A stepper motor rides on a turret and turns it by walking a small gear round a fixed toothed sector. The small gear is wanted.

1. Motor shaft: 5 mm, pointing down, with a flat 0.5 mm deep over its last 15 mm. Heights count upward from the shaft's end.
2. Sector: acetal, module 1, 20° pressure angle, 98 teeth to the full circle, from 6 to 12 mm high. The centre distance is 58 mm. Its teeth are thinned by 0.1 mm.
3. The turret is lowered into place with the gear already on the shaft, so the gear passes down beside the sector's tips, 8 mm from the shaft's axis, and must find the mesh.
4. Motor torque is up to 0.42 N m, in both directions. The turret swings 18° each way.
5. Total backlash about 0.2 mm. No lubrication in service.
6. Quantity: 3,000 a year.

A 58 mm centre distance at module 1 needs 116 teeth in all, so the gear has 18. The ratio is 98 / 18 = 5.4.

Brass runs dry against acetal and cuts cleanly. The blank is turned and reamed from bar, then hobbed. Tooth load is 0.42 / 0.009 = 47 N. Over the sector's 6 mm face that is about 26 MPa at the root, low for brass.

The teeth are 8 mm wide and overlap the sector by 1 mm on each side. At the lower end a chamfer 2 mm deep and 1 mm high leads them into mesh as the turret comes down.

The hub is below the teeth and has to pass the sector's tips. At 13 mm diameter it clears them by 1.5 mm. It still leaves 4 mm of wall for an M3 set screw, which bears on the shaft's flat 2 mm above the shaft's end. The bore is 5.02 mm. Each tooth is thinned by 0.1 mm, which completes the backlash.

The model, in FreeCAD:

```python
"""Pinion. z = 0 is the hub's lower face, 2 mm below the shaft's end; Z points up."""

import math

import FreeCAD as App
import Part
from FreeCAD import Vector

MODULE = 1
PINION_TEETH = 18
BACKLASH = 0.2
PINION_HUB = 7
PINION_FACE = 8


def polar(r, angle):
    return Vector(r * math.cos(math.radians(angle)), r * math.sin(math.radians(angle)), 0)


def tooth_points(teeth, index):
    """One involute tooth, counter-clockwise: root, three points up the flank, three down, root."""
    pitch = MODULE * teeth / 2
    base, root = pitch * math.cos(math.radians(20)), pitch - 1.25 * MODULE
    involute = lambda r: math.tan(math.acos(min(base / r, 1))) - math.acos(min(base / r, 1))
    half = lambda r: math.degrees((math.pi * MODULE / 2 - BACKLASH / 2) / (2 * pitch) + involute(pitch) - involute(r))
    radii = [root, max(base, root + 0.3), pitch + 0.1 * MODULE, pitch + MODULE]
    middle = 360 * index / teeth
    return [polar(r, middle - half(r)) for r in radii] + [polar(r, middle + half(r)) for r in radii[::-1]]


def toothed(teeth):
    rows = [tooth_points(teeth, k) for k in range(teeth)]
    edges = []
    for k, p in enumerate(rows):
        edges += [
            Part.LineSegment(p[0], p[1]).toShape(),
            Part.Arc(*p[1:4]).toShape(),
            Part.LineSegment(p[3], p[4]).toShape(),
            Part.Arc(*p[4:7]).toShape(),
            Part.LineSegment(p[6], p[7]).toShape(),
            Part.LineSegment(p[7], rows[(k + 1) % teeth][0]).toShape(),
        ]
    return Part.Face(Part.Wire(edges))


tip = MODULE * (PINION_TEETH + 2) / 2
hub_top = Vector(0, 0, PINION_HUB)

pinion = toothed(PINION_TEETH).translated(hub_top).extrude(Vector(0, 0, PINION_FACE))

# lead-in: the teeth find the sector's as the turret is lowered
lead_in = Part.makeCylinder(tip + 2, 2, hub_top).cut(Part.makeCone(tip - 2, tip + 2, 2, hub_top))
lead_in.rotate(Vector(0, 0, 0), Vector(0, 0, 1), 180 / PINION_TEETH)  # keeps the cone's seam in a tooth gap
pinion = pinion.cut(lead_in)

pinion = pinion.fuse(Part.makeCylinder(13 / 2, PINION_HUB)).removeSplitter()
pinion = pinion.cut(Part.makeCylinder(5.02 / 2, PINION_HUB + PINION_FACE))
pinion = pinion.cut(Part.makeCylinder(3 / 2, 6, Vector(0, 7, 4), Vector(0, -1, 0)))

result = pinion
Part.show(result)
```
